This is the front door of an air purifier: air enters through it, and users lift it off by hand to change filters. It continues a drum of 280 mm outer radius. Heights are from the floor. The panel below ends at 328 mm and the one above begins at 702 mm. In the middle of that upper panel's lower edge is a hand pocket, 112 mm wide, 30 mm high and 28 mm deep, open below, so that fingers reach behind the door's top edge and pull it off. At the sides the door must come off straight ahead between two legs, whose inner edges are at 260 mm to each side of the middle. Two ribs, 12 mm thick, are bonded behind it at heights of 356 and 680 mm, on a radius of 277 mm; they carry its pins and magnets, which hold with 30 N. The filter behind is 380 × 330 mm, centred at 518 mm. Pass 350 m³/h with little loss, and keep fingers out. Visible surface, 300 a year.

A single curve can be bent from flat sheet, so the door needs a simple form instead of a mould. I use 3 mm ABS, laser-cut with all its slots, bent hot to the 280 mm radius, sanded at the cut edges and sprayed.

It spans 67° to each side, which puts its edges 258 mm from the middle, 2 mm inside the legs. It runs from 329 to 699 mm: a 1 mm seam below, and 3 mm above, where it tips out.

Slots 4.4 mm high keep fingers out. There are 33 rows at 9.2 mm pitch, 13 slots in a full row, each 29 mm wide seen from ahead, with every second row shifted by half a pitch. Seen from ahead the open area is about 0.054 m², so 0.097 m³/s enters at 1.8 m/s at most.

The field ends at 369 and 667 mm, over 6 mm from each rib, which leaves solid strips for bonding.

CAD program (build123d, mm):

```python
"""Grille door."""

import math
from build123d import *

DRUM_R, WALL = 280, 3
DOOR_Z = 329
UPPER_Z = 702
SEAM = 1
DOOR_TOP = UPPER_Z - 3 * SEAM
DOOR_SPAN = 67
AIR_Z = 518  # middle of slot field, filters and blower
SLOT_L, SLOT_H, SLOT_PITCH, ROW_PITCH, SLOTS, ROWS = 29, 4.4, 35.5, 9.2, 13, 33


def sin(angle):
    return math.sin(math.radians(angle))


def facing(angle, radius, z):
    """A frame whose z looks outward at that angle from straight ahead, and whose y is up."""
    return Rot(0, 0, angle) * Location((0, -radius, z), (90, 0, 0))


def drum_shell(radius, thick, span, z0, z1):
    """A strip of the drum, span to each side of straight ahead."""
    with BuildPart() as shell:
        with BuildSketch(Plane.XZ.rotated((0, 0, -90 - span))):
            with Locations((radius - thick, z0)):
                Rectangle(thick, z1 - z0, align=Align.MIN)
        revolve(axis=Axis.Z, revolution_arc=2 * span)
    return shell.part


def slot_row(shifted):
    """Start and end angles of a row's slots, which are evenly spaced across the width."""
    edge = (SLOTS - 1) / 2 * SLOT_PITCH + SLOT_L / 2
    middles = [(k - (SLOTS + shifted - 1) / 2) * SLOT_PITCH for k in range(SLOTS + shifted)]
    return [[math.degrees(math.asin(x / DRUM_R)) for x in (max(m - SLOT_L / 2, -edge), min(m + SLOT_L / 2, edge))] for m in middles]


def row_z(row):
    return AIR_Z + (row - (ROWS - 1) / 2) * ROW_PITCH


shell, slots = drum_shell(DRUM_R, WALL, DOOR_SPAN, DOOR_Z, DOOR_TOP), []
for shifted in (0, 1):
    for start, end in slot_row(shifted):
        with BuildPart() as slot:
            with BuildSketch(Plane(facing((start + end) / 2, DRUM_R + 1, 0))):
                Rectangle((2 * DRUM_R - WALL) * sin((end - start) / 2), SLOT_H)
            extrude(amount=-2 * WALL)
        slots += [Pos(0, 0, row_z(row)) * slot.part for row in range(shifted, ROWS, 2)]
with BuildPart() as door:
    add(shell)
    add(slots, mode=Mode.SUBTRACT)

result = door.part
```
